On top of a pool cleaner's nut sits a free-turning bumper wheel. Design the ring that carries the wheel and clips to the nut by a push.

Heights are from the nut's flat top. The nut's neck is 52.2 mm across, narrowing to 51.6 at its end, +18. It has a bead in four lengths, each 15 mm wide: 53.6 across, with a square underside at +3 and a slope above it that runs out at +10.

The wheel's hub has a 58 mm bore, is 4.8 thick and centred at +23. A small pad stands out under it, beyond 32 mm radius, and mustn't touch anything. An ABS cap closes the top for good: its brim is at +25.7, its inner roof at +31.8, and its skirt's bore is 57.4.

A wall knock of 15 N on the wheel tilts the ring with about 1.5 N m. Sandy, chlorinated water; 50,000 a year.

The cap has to be welded on, so the ring is ABS like the cap. The weld lies at its top end, 6 mm above the running surface, where it can't spoil that.

The journal is 57.4 mm across, 0.3 mm a side under the hub's bore, because sand gets in. It is 5.4 mm long between shoulder and brim, which gives the hub 0.6 mm of end play. The shoulder's radius is 31.3, so the pad passes outside it.

Six slots 9.5 mm wide and six of 1.5 mm midway between them, all open at the foot and 15 mm high, part the skirt into twelve fingers. Their hooks close to 52.3 mm and, where they meet a length of bead, catch 0.65 mm under its square ledge. As a flat beam a finger strains by about 1.5 × 2.2 × 0.65/12.5² = 1.4%, which ABS would bear for a moment. But the finger is curved: with the wide slots alone, the inner corners of its root would lie 2.2 mm from the axis it bends about, not 1.1, and strain by about 3 × 0.65 × 2.2/12.5² = 2.7%. That is over the 2% or so usually allowed for ABS. The narrow slots halve those fingers, which brings the 2.2 mm down to 1.4 and the strain to 1.7%. The upper corners of all slots have a radius of 0.7 mm, since sharp ones would raise the strain just there. At 1.5 N m the far hooks pull with some 28 N. Nothing stops the ring from turning on the nut, and nothing needs to.

The model, in build123d:

```python
"""Collar. Twelve fingers snap under the square ledge of the nut's bead; the deflector wheel runs on the journal above its shoulder, which goes on up into the hub cap. The nut's flat top is at z = 256."""

from build123d import *

PLAY = 0.2
RUN_PLAY = 0.3  # where pieces turn or slide in sandy water
NUT_TOP = 256
NUT_NECK_R = 26.1
NUT_BEAD_AT = 259
COLLAR_R, COLLAR_WALL, COLLAR_SHOULDER_R = 29.3, 2.2, 31.3
HUB_CAP_TOP = 290
SLOTS, SLOT_W, SLOT_TOP, SLOT_PHASE = 6, 9.5, 271, 52
SPLIT_W, SLOT_ROUND = 1.5, 0.7  # narrow slots midway between the wide ones, and the upper corners of both: they ease the fingers' strain
JOURNAL_R = 28.7
WHEEL_AT = 279
BEARING_L = 4.8


def profile(points, plane=Plane.XZ, rounds=None):
    """A closed outline through points; rounds gives the radius of a corner by its index."""
    with BuildSketch(plane) as sketch:
        with BuildLine():
            Polyline(*points, close=True)
        make_face()
        for index, radius in (rounds or {}).items():
            fillet(sketch.vertices().sort_by_distance((*points[index], 0))[0], radius)
    return sketch.sketch


JOURNAL_START = WHEEL_AT - BEARING_L / 2 - RUN_PLAY
COLLAR_TOP, COLLAR_BORE_R = HUB_CAP_TOP - COLLAR_WALL, COLLAR_R - COLLAR_WALL - PLAY
COLLAR_MOUTH_R, COLLAR_END_R, COLLAR_CATCH = COLLAR_BORE_R + 0.3, JOURNAL_R - 0.12, NUT_BEAD_AT - PLAY

foot, grip = NUT_TOP + 0.1, NUT_NECK_R + 0.05
with BuildPart() as collar:
    revolve(profile([(COLLAR_BORE_R, foot), (COLLAR_R - PLAY, foot), (COLLAR_R + 0.1, JOURNAL_START - 3.4), (COLLAR_SHOULDER_R, JOURNAL_START - 2), (COLLAR_SHOULDER_R, JOURNAL_START), (JOURNAL_R, JOURNAL_START),
                     (COLLAR_END_R, COLLAR_TOP - 0.5), (COLLAR_END_R - 0.25, COLLAR_TOP), (COLLAR_MOUTH_R, COLLAR_TOP), (COLLAR_BORE_R, COLLAR_CATCH), (grip, COLLAR_CATCH), (grip, COLLAR_CATCH - 0.5)], rounds={2: 2}), Axis.Z)
    for width, phase in ((SLOT_W, SLOT_PHASE), (SPLIT_W, SLOT_PHASE + 180 / SLOTS)):
        with BuildPart(mode=Mode.PRIVATE) as slot:
            extrude(profile([(-width / 2 - PLAY, foot - 1), (width / 2 + PLAY, foot - 1), (width / 2, SLOT_TOP), (-width / 2, SLOT_TOP)], Plane.YZ, rounds={2: SLOT_ROUND, 3: SLOT_ROUND}), amount=2 * COLLAR_R, dir=(1, 0, 0))
        with PolarLocations(0, SLOTS, phase):
            add(slot.part, mode=Mode.SUBTRACT)

result = collar.part
```
